Between a robot's lower rear shell and the white cover above it there is an open gap. This part closes it and should look like a dark, recessed line.

Heights are from the floor, y from the drive axle, in mm.

- The rear shell is 4 thick ABS. Its inner faces are 492 apart and 286 behind the axle, with corners of R111. Its rim is at 254.
- The cover's lower edge is at 269, flush with the shell's outside.
- The shell draws off rearward for service, under the cover, and this part goes with it.
- On both sides the gap ends at a filler piece whose rear edge is at y = −93.
- It carries no load beyond a finger's push. Indoor use; 60 a year.

The part must travel with the shell, so it is glued inside the shell's rim and never touches the cover. It is one strip of black ABS, which bonds well to the ABS shell and needs no paint. It is laser cut and bent hot round the two rear corners.

The strip is 28 high, from 240 to 268. The lower 14 overlaps the shell as a glue face, the next 14 closes the gap, and the last 1 stays open so that the shell slides under the cover. Since it lies behind the shell's wall, it reads as a recess 4 deep.

Two millimetres of thickness is enough, with half the height backed by the shell. The ends stop 0.4 short of the filler pieces.

The part in CadQuery (millimetres):

```python
"""Waist strip. z = 0 is its lower edge, 240 above the floor; y counts from the drive axle."""

import cadquery as cq

WIDTH, LENGTH, CORNER = 500, 580, 115
SKIRT_WALL = 4
TAB_Y = -93
GLUE = 0.1  # bond line
LINER_INSET = SKIRT_WALL + GLUE
WAIST_T, WAIST_Z = 2, 240
SLIDE_GAP = 1  # the rear shell (skirt) draws off under the cover (band) with this much room
BAND_FOOT = 269
WAIST_H = BAND_FOOT - SLIDE_GAP - WAIST_Z


def rear_block(inset, y, height):
    """A block that fills the rear end up to y, inset from the outline, with its rear corners rounded."""
    rear = -(LENGTH / 2 - inset)
    return (
        cq.Workplane("XY", origin=(0, rear, 0))
        .box(WIDTH - 2 * inset, y - rear, height, centered=(True, False, False))
        .edges("|Z")
        .edges("<Y")
        .fillet(CORNER - inset)
    )


result = rear_block(LINER_INSET, TAB_Y - 0.4, WAIST_H).cut(
    rear_block(LINER_INSET + WAIST_T, TAB_Y - 0.4, WAIST_H)
)
```
